In a robot arm's pitch joints, a servo drives one cheek of a fork, and this part carries the other cheek on a free bearing. The cheek is 2 mm sheet with an 8 mm centre hole and four 2.7 mm holes on a 14 mm circle, for M2.5 x 5 screws. The servo's case begins 3.75 mm inside the cheek's inner face. From it stands a 5 mm stub with a 5 x 8 x 2.5 ball bearing, which may slide 0.3 mm each way. An M3 pan head, 5.6 mm across, closes the stub; its underside lies 0.3 mm inside the cheek's inner face, and it must be reachable from outside. The fork slides on sideways after this part is in place. A collision puts about 50 N across the bearing. Three go into each product, so 6,000 are made a year, for indoor use.

Only 3.75 mm lies between cheek and case, so the part is a disc 3.1 mm thick, which leaves 0.65 mm to the case. Threads this short need metal: I turn it from 6061 bar and tap four M2.5 holes right through, so the 5 mm screws get 3 mm of thread behind the 2 mm cheek.

The bearing goes in from the servo's side. Its seat is 2.5 mm deep and 7.992 mm across, a light press that leaves the bearing its running play. A 0.6 mm lip stops the outer ring. The lip's 6.8 mm opening passes the 5.6 mm screw head.

At 20 mm outside diameter, each thread has 1.75 mm of metal on both sides, toward the seat and toward the rim. A 0.5 mm chamfer on the cheek's side leads the fork on as it slides over. The disc is anodised with a plug in the seat: a 10 µm film would grow about 5 µm inward all round, raise the press from 0.008 to 0.018 mm and could take all the bearing's play.

The part in CadQuery (millimetres):

```python
"""Idler horn. Aluminium, as it is too thin for threads in plastic."""

import cadquery as cq

EDGE, LEAD_IN = 0.3, 0.5  # chamfers
HORN_D = 20
HORN_R, HORN_SCREW = 7, 2.5
IDLER_BEARING = (5, 8, 2.5)  # MR85ZZ
IDLER_LIP, IDLER_PRESS = 6.8, 0.008  # seat M7, light enough to leave the bearing its play; the lip stops it
IDLER_H = 3.1

seat, deep = IDLER_BEARING[1] - IDLER_PRESS, IDLER_BEARING[2]
horn = (
    cq.Workplane("XZ")
    .polyline([
        (IDLER_LIP / 2, 0),
        (IDLER_LIP / 2, deep - IDLER_H),
        (seat / 2, deep - IDLER_H),
        (seat / 2, EDGE - IDLER_H),
        (seat / 2 + EDGE, -IDLER_H),
        (HORN_D / 2 - EDGE, -IDLER_H),
        (HORN_D / 2, EDGE - IDLER_H),
        (HORN_D / 2, -LEAD_IN),
        (HORN_D / 2 - LEAD_IN, 0),
    ])
    .close()
    .revolve(360, (0, 0, 0), (0, 1, 0))
    .faces(">Z")
    .workplane(origin=(0, 0, 0))
    .polarArray(HORN_R, 0, 360, 4)
    .hole(HORN_SCREW)
)

result = horn
```
